Datum: the middle of the wrist axis; x forward, y left, in mm.
- Carries a robot arm's two fingers and their servo.
- Rear: clamped in a 3 high space between two plates that end at x 16.5, by M3 screws at x −4.5 and 12, y 0. Uprights leave 9.25 between them there, as far forward as x 11. The wrist screws' ends stand 0.55 out of each upright at x 0, which leaves 8.15.
- Finger pivots at x 31, y ±8.25. The right one is an M3 screw that stands in this plate, braced by a thin nut jammed down on the plate. The left one is the shaft of a micro servo below.
- Servo: flat case top with a tower 4 high, 11.7 round, and a lobe 5.4 wide centred 6.2 to the right of the shaft. One ear hole, M2, at (31, 17); the ear lies 4 below the case top, with a spacer 4 long between it and the plate. Stall torque 0.18 N m.
- Fingers turn 45° outward, 1.5 above the plate, their teeth passing over the ear hole. Pads start 18 from the pivots and hang 2 below the fingers.
- Payload 30 g at x 74.
- 400 a year.

The servo's torque needs a firm hold, and its own tower offers one. It stands through a keyhole, a 12 mm circle with a 5.6 mm wide slot for the lobe, which stops the case from turning. One M2 screw through the ear then keeps it up. A pan head there would be 1.6 mm high under teeth that pass at 1.5 mm, so the hole is countersunk.

At the rear a tongue 7.4 mm wide passes the wrist screws' ends with 0.375 mm to spare on each side, and so fits between the uprights. Just ahead of them it widens to 16 mm. Payload, servo and fingers bend the plate with about 21 N mm at the clamp's front edge, and 16 x 3 mm of board sees 21 / (16 × 3² / 6) = 0.9 MPa.

The right pivot's hole is 2.5 mm, for a thread formed by the screw. The front edge ends 10.5 mm ahead of the pivots, behind the open fingers' pads.

The plate is 3 mm MDF, cut by laser and countersunk in a jig.

The model, in CadQuery:

```python
"""Gripper plate. Its tongue lies between the two clamping plates; the servo's gear tower stands through the keyhole.
z = 0 is the plate's underside, 1.5 below the wrist axis."""

from math import cos, radians, sin
import cadquery as cq

T = 3                                   # sheet
PLAY = 0.2                              # added to the keyhole's circle and slot
CLEAR = 3.2
PILOT = 2.5
SMALL_CLEAR = 2.2
SMALL_SUNK_D = 3.8
SERVO_L, SERVO_W = 22.3, 11.8
SERVO_OFF = (SERVO_L - SERVO_W) / 2     # shaft from the middle of the case
EAR_HOLES = 28
BOSS_AT, BOSS_D = 6.2, 5.4              # cap over the idler gears


def step(point, length, angle):
    return point[0] + length * cos(radians(angle)), point[1] + length * sin(radians(angle))


SOCKET_SCREWS = (-4.5, 12)
POST_TOE = 11
GRIP_X = 31
GEAR_CENTRES = 16.5
GRIP_Y = GEAR_CENTRES / 2
GRIP_EAR = (GRIP_X, GRIP_Y - SERVO_OFF + EAR_HOLES / 2)     # the screw through the servo's left ear


def rounded(*corners):
    """A plate through corners (x, y, r), anticlockwise, each rounded to its r."""
    plate = cq.Workplane("XY").polyline([corner[:2] for corner in corners]).close().extrude(T)
    for x, y, r in corners:
        if r:
            plate = plate.edges(cq.selectors.NearestToPointSelector((x, y, T / 2))).fillet(r)
    return plate


def keyhole(shaft, turn):
    """For a servo's gear tower, whose idler cap lies the way of turn."""
    return (
        cq.Workplane("XY")
        .pushPoints([shaft])
        .circle((SERVO_W + PLAY) / 2)
        .extrude(T)
        .pushPoints([step(shaft, BOSS_AT / 2, turn)])
        .slot2D(BOSS_AT + BOSS_D + PLAY, BOSS_D + PLAY, turn)
        .extrude(T)
    )


tongue, neck, root, rear, front = 3.7, 8, POST_TOE + 0.5, GRIP_X - 10.5, GRIP_X + 10.5
outline = rounded((-10, -tongue, 1.5), (root, -tongue, 1), (root, -neck, 1), (rear, -neck, 1), (rear, -13.5, 3), (front, -13.5, 4),
                  (front, 23, 4), (rear, 23, 4), (rear, neck, 1), (root, neck, 1), (root, tongue, 1), (-10, tongue, 1.5))
result = (
    outline
    .cut(keyhole((GRIP_X, GRIP_Y), -90))
    .faces(">Z").workplane(origin=(0, 0, T))
    .pushPoints([(x, 0) for x in SOCKET_SCREWS]).hole(CLEAR)
    .pushPoints([(GRIP_X, -GRIP_Y)]).hole(PILOT)
    .pushPoints([GRIP_EAR]).cskHole(SMALL_CLEAR, SMALL_SUNK_D, 90)
)
```
